The cover wanted here closes one side of a robot's conical base, and takes kicks and luggage wheels. It must lie flush with its front and rear neighbours, whose surface runs straight from 252.5 mm radius at 74 mm above the floor to 170 mm at 198 mm; the cover may not rise above that, as a laser scanner looks out there. Only a 1 mm black ring, which all the covers' screws hold down, and the screw heads lie on top, up to 201.2 mm. Upright seams bound it, which start on the centre line 50 mm before and behind the axis and run outward at 63° to that line, with 1 mm gaps. Below is a bumper band whose top is at 74 mm. Two brackets offer M4 nuts at 153 mm radius, 31.5° to either side of the cover's middle, under faces 195 mm high. The robot's column overhangs them, and its side panel unclips to give access from above. The whole skirt shifts up to 6.8 mm sideways round a fixed deck of 138 mm radius. A year takes 240, and staff must be able to swap one quickly.

A large, plain, tapering cover at 240 a year suits vacuum forming: the tool is cheap, and the wall leans 34° from upright, so it releases easily. As the neighbours share the same cone, one tool can serve them all.

- **Material:** 3 mm ABS, which is tough against kicks, and painted. The 3 mm is the wall after forming: the whole cone with its top has 1.44 times the area of its base, so the sheet must start at 4.5 mm at least, as 3 mm on average already takes 4.3 mm.
- **Top:** the wall turns inward over a 6 mm radius into a flat flange. This stiffens the upper edge and lets the cover rest level on the brackets at 195 mm, with the screw heads on top. It ends at 145 mm radius, 7 mm from the deck, barely more than the skirt's 6.8 mm of travel, so this edge must be trimmed with care.
- **Bottom:** the edge stops at 75.5 mm, 1.5 mm above the band.
- **Fastening:** two 4.5 mm holes in the flange, reached from above once the column's side panel is unclipped, so one cover comes off by two screws. It slides outward from under the black ring, which the other covers' screws still hold.

The router trims both seams, the bottom edge and the flange's inner edge after forming, and cuts the two holes.

The part in OpenSCAD (millimetres):

```openscad
// Side cone.

$fn = 96;
FN_LARGE = 360;  // facets of the large radii
eps = 0.01;

CLEAR_4 = 4.5;  // clearance hole for M4
SEAM = 1;  // gap between two shells
WALL = 3;
BASE_R = 252.5;
BAND_TOP = 74;
SLIT_LOW = 198;
SLIT_TOP = 214;
CONE_TOP_R = 170;
CONE_EDGE_R = 6;
CONE_FLANGE_R = 145;
CONE_SLOPE = (BASE_R - CONE_TOP_R) / (SLIT_LOW - BAND_TOP);
CONE_LOW = BAND_TOP + 1.5;
// one seam starts this far ahead of the axis, the other as far behind; their angle to the centre line
CONE_SEAM_Y = 50;
CONE_SEAM_ANGLE = 63;
STRAP_ANGLE = 50;
STRAP_SCREW_ANGLE = 8.5;
CONE_SCREW_R = 153;

function polar(r, bearing) = [r * sin(bearing), -r * cos(bearing)];

SIDE_CONE_SCREWS = [for (s = [-1, 1]) polar(CONE_SCREW_R, 90 + s * (90 - STRAP_ANGLE - STRAP_SCREW_ANGLE))];

function cone_r(z, inset = 0) =
    BASE_R - (z - BAND_TOP) * CONE_SLOPE - inset * sqrt(1 + pow(CONE_SLOPE, 2));

// Two points on the +x seam of the front cone, moved that far toward the side cone.
function cone_seam(grow) =
    let (apex = CONE_SEAM_Y - grow / sin(CONE_SEAM_ANGLE))
    [[0, -apex], polar(400, CONE_SEAM_ANGLE) - [0, apex]];

// Round holes through the panel.
module holes(d, points) {
    for (p = points)
        translate(p) circle(d = d);
}

// The base cone as a solid, that far inside the skin.
module cone(inset = 0, low = CONE_LOW) {
    top = SLIT_LOW - inset;
    edge_r = max(CONE_EDGE_R - inset, 0);
    rotate_extrude($fn = FN_LARGE)
        intersection() {
            translate([0, low]) square([BASE_R, SLIT_TOP - low]);
            // runs past the axis and the low side, so only the top edge is rounded
            offset(r = edge_r) offset(delta = -edge_r)
                polygon([
                    [-BASE_R, 0],
                    [cone_r(0, inset), 0],
                    [cone_r(top, inset), top],
                    [-BASE_R, top]
                ]);
        }
}

module cone_panel(outline, screws) {
    intersection() {
        difference() {
            cone();
            cone(WALL, CONE_LOW - eps);
        }
        linear_extrude(height = SLIT_TOP)
            difference() {
                polygon(outline);
                circle(CONE_FLANGE_R, $fn = FN_LARGE);
                holes(CLEAR_4, screws);
            }
    }
}

module side_cone() {
    seam = cone_seam(SEAM / 2);
    apex = seam[0];
    end = seam[1];
    cone_panel([apex, end, [end[0], -end[1]], [0, -apex[1]]], SIDE_CONE_SCREWS);
}

side_cone();
```
